Three electronic units ride above and behind the motor driver in a robot's closed bay. They need a common carrier that can be fitted with the units' screws driven from above.

Positions are from the machine's centre line (x, right) and drive axle (y, forward).
- Supports: four pillars with M4 threads, at (±40, -43) and (±88, 86).
- Computer, 0.23 kg: M4 at (56, -33) and (56, 77).
- Inertial unit: M4 at (-81, -22) and (-39, -22). It must not shift against the frame.
- Circuit board: M3 at x -92 and 0, y 2 and 74. Its underside needs air.
- The driver below has screws at (±72, 100) and (±72, 124), to be reached from above.
- Axle clamps begin at x ±111.5.
- Total load 0.4 kg, with shocks of 5 g. Dry bay; 200 a year.

A flat plate is enough: 200 × 146 in 2 mm sheet. It lies between the axle clamps with 11.5 to spare on each side. Its front edge stops at y = 94, so the driver's nearest screws, with 7 mm heads, can still be reached.

Shocks put 20 N on it. Taken as one strip on the 176 span between the front pillars, it bends about 0.3 mm and springs back. The inertial unit sits by the rear pillars, where the plate moves less.

Nobody can hold a nut under a mounted shelf. The unit holes are therefore 5.4, for self-clinching M4 nuts. The board's are 4.2, for pressed-in standoffs that keep air beneath it. The pillar holes are 4.5, clear for M4.

It is a single laser cut with no folds. In a dry bay 5052 aluminium needs no coat, and it stays light.

CAD program (build123d, mm):

```python
"""Shelf."""

from build123d import *

CLINCH = {3: (4.2, 6.3, 1.5), 4: (5.4, 7.9, 2), 5: (6.4, 8.7, 2), 6: (8.7, 11, 4)}  # self-clinching nuts: hole, body, height
CLINCH_HOLE = CLINCH[4][0]
SHELF_W = 200
SHELF_REAR = -52
SHELF_FRONT = 94
SHELF_T = 2
PILLARS = [(-40, -43), (40, -43), (-88, 86), (88, 86)]
BOARD_AT = (-46, 38)
BOARD_HOLES = (92, 72)
COMPUTER_AT = (56, 22)
IMU_AT = (-60, -22)
COMPUTER_EARS = [(0, -55), (0, 55)]
IMU_EARS = [(-21, 0), (21, 0)]
LOW = (Align.CENTER, Align.CENTER, Align.MIN)
CUT = Mode.SUBTRACT
SIDES = (-1, 1)


def grid(size, centre=(0, 0)):
    return [(centre[0] + i * size[0] / 2, centre[1] + j * size[1] / 2) for i in SIDES for j in SIDES]


def about(centre, points):
    return [(centre[0] + x, centre[1] + y) for x, y in points]


def rod(d, low, high, places=((0, 0),), mode=Mode.ADD):
    with Locations(*[(x, y, low) for x, y in places]):
        Cylinder(d / 2, high - low, align=LOW, mode=mode)


def holes(d, low, high, places=((0, 0),)):
    rod(d, low, high, places, CUT)


def slab(size, low, high, places=((0, 0),), r=0, mode=Mode.ADD):
    with BuildSketch(Plane.XY.offset(low)) as sketch:
        with Locations(*places):
            RectangleRounded(*size, r) if r else Rectangle(*size)
    extrude(sketch.sketch, high - low, mode=mode)


SHELF_SCREWS = about(COMPUTER_AT, COMPUTER_EARS) + about(IMU_AT, IMU_EARS)

with BuildPart() as shelf:
    slab((SHELF_W, SHELF_FRONT - SHELF_REAR), 0, SHELF_T, [(0, (SHELF_FRONT + SHELF_REAR) / 2)], 6)
    holes(4.5, 0, SHELF_T, PILLARS)
    holes(CLINCH_HOLE, 0, SHELF_T, SHELF_SCREWS)
    holes(4.2, 0, SHELF_T, grid(BOARD_HOLES, BOARD_AT))

result = shelf.part
```
